We need an adjustable cylinder end for a 20 mm air piston, moving 1 mm either way. Depths are from the block's face. The block's hole is 29 mm wide to 27.5, threaded M27 x 1 to 38, 25 mm wide to 48.7, then 20 mm. Air at up to 8 bar enters the 29 mm part at 13.5 or 24.5 and must reach the piston's end, which stops at 1.15; its seal starts 1.2 mm further in. Outside, a 7.5 mm thick clamp with a 36 mm bore grips the part. The clamp has a 37.2 mm recess, 2.8 mm deep, against the block, there to keep the part from being wound out. A cover closes the outer end, 8.5 mm outside the face, with six M2.5 screws on a 31.5 mm circle; its 24.88 mm spigot and a stop ring together need 7 mm of depth. Landing pushes outward with about 630 N. Yearly need: 2,400.

The piston seal runs inside this part, so its 20 mm bore must be smooth and hard: 7075, turned and hard anodised. The M27 x 1 thread keeps at least 7 mm engaged at either end of the adjustment.

O-rings on both sides of the air entry seal it to the block. Between them the outside drops to 24.9 mm, leaving a 2 mm ring of space that stays over the air holes wherever the sleeve is turned. From there a groove feeds four 1.5 mm ways in the wall, which open into short flutes at the outer end. The flutes finish before the piston's seal begins, so the seal never crosses an edge.

The groove leaves the weakest section, a 1.2 mm wall. It carries 630 N over about 79 mm², about 8 MPa.

The outer collar is 35.9 mm for the clamp. A 37 mm rim, 0.8 mm thick, sits in the clamp's recess with 1 mm free each way, so it limits the adjustment and catches the sleeve.

CAD program (CadQuery, mm):

```python
"""Stop sleeve. One end of a piston runs in it. A turn of its thread moves the stop 1 mm.

z runs into the block from the sleeve's outer end, which lies 8.5 mm outside the block's face at the middle of the adjustment.
"""

import math
import cadquery as cq

BORE = 20
SEAL_BORE = 29
LINER_BORE = 25
SLEEVE_THREAD = 27
MOUTH = 0.7
COLLAR_D, COLLAR_L, CATCH_D, CATCH_L = 36, 7.5, 37, 0.8  # the clamp catches this rim, so that no sleeve is screwed out under pressure
SEAT_PLAY, COLLAR_PLAY, GROOVE_W, GROOVE_DEEP = 0.12, 0.1, 1.9, 1.25  # seats with room for two coats, and grooves for 1.5 mm O-rings
OUTER_SEAL_S, WAIST_S, THREAD_S, LINER_S, INNER_SEAL_S, NOSE_S, SLEEVE_L = 11.7, 13.6, 36.5, 45, 51.3, 53.5, 55.9  # along the sleeve
NOSE_D, RECESS_D, RECESS_L = 22, 25, 7
GALLERY_D, GALLERY_W, WAY_R, WAY_D, FLUTE_R, FLUTE_D, FLUTE_L = 22.4, 3, 11.6, 1.5, 10.9, 3, 9.5  # four air ways in the wall leave the bore unbroken
COVER_PCD = 31.5
COVER_SCREWS = 6
COVER_SCREW_D, COVER_SCREW_PITCH = 2.5, 0.45
POINT = math.tan(math.radians(20)) / 2  # length of a 140 degree drill point, in diameters


def polar(r, angle):
    return r * math.cos(math.radians(angle)), r * math.sin(math.radians(angle))


def turned(points):
    """A turned shape about z from (diameter, z) corners."""
    return cq.Workplane("XZ").polyline([(d / 2, z) for d, z in points]).close().revolve(360, (0, 0, 0), (0, 1, 0))


def groove(d, root, z, width):
    """Corners of a groove about z, for a profile that runs toward +z."""
    return [(d, z - width / 2), (root, z - width / 2), (root, z + width / 2), (d, z + width / 2)]


LAND_D, LINER_D, SLEEVE_COLLAR = SEAL_BORE - SEAT_PLAY, LINER_BORE - SEAT_PLAY, COLLAR_D - COLLAR_PLAY
CATCH_S = COLLAR_L - CATCH_L
SLEEVE_OUTSIDE = [(SLEEVE_COLLAR - 0.6, 0), (SLEEVE_COLLAR, 0.3), (SLEEVE_COLLAR, CATCH_S), (CATCH_D, CATCH_S), (CATCH_D, COLLAR_L), (LAND_D, COLLAR_L),
                  *groove(LAND_D, SEAL_BORE - 2 * GROOVE_DEEP, OUTER_SEAL_S, GROOVE_W), (LAND_D, WAIST_S),
                  (GALLERY_D, WAIST_S), (GALLERY_D, WAIST_S + GALLERY_W), (LINER_D, WAIST_S + GALLERY_W),
                  (LINER_D, THREAD_S), (SLEEVE_THREAD, THREAD_S), (SLEEVE_THREAD, LINER_S - 1), (LINER_D, LINER_S),
                  *groove(LINER_D, LINER_BORE - 2 * GROOVE_DEEP, INNER_SEAL_S, GROOVE_W), (LINER_D, NOSE_S), (NOSE_D, SLEEVE_L)]
SLEEVE_INSIDE = [(RECESS_D + 1, 0), (RECESS_D, 0.8), (RECESS_D, RECESS_L), (BORE, RECESS_L), (BORE, SLEEVE_L - MOUTH), (BORE + 0.8, SLEEVE_L)]
COVER_SCREW_AT = [polar(COVER_PCD / 2, k * 360 / COVER_SCREWS) for k in range(COVER_SCREWS)]

sleeve = turned(SLEEVE_OUTSIDE + SLEEVE_INSIDE[::-1])

# tapped holes for the cover's screws
core_d, thread_l, core_l = COVER_SCREW_D - COVER_SCREW_PITCH, COLLAR_L + 1, COLLAR_L + 2
screw_hole = turned([(0, 0), (COVER_SCREW_D, 0), (COVER_SCREW_D, thread_l), (core_d, thread_l), (core_d, core_l), (0, core_l + POINT * core_d)])
for x, y in COVER_SCREW_AT:
    sleeve = sleeve.cut(screw_hole.translate((x, y, 0)))

# flutes, and the air ways from their floors to the gallery
sleeve = sleeve.cut(cq.Workplane("XY").polarArray(FLUTE_R, 0, 360, 4).circle(FLUTE_D / 2).extrude(FLUTE_L))
way_end = WAIST_S + 0.5
air_way = turned([(0, FLUTE_L), (WAY_D, FLUTE_L), (WAY_D, way_end), (0, way_end + POINT * WAY_D)])
for a in range(0, 360, 90):
    sleeve = sleeve.cut(air_way.translate((*polar(WAY_R, a), 0)))

result = sleeve
```
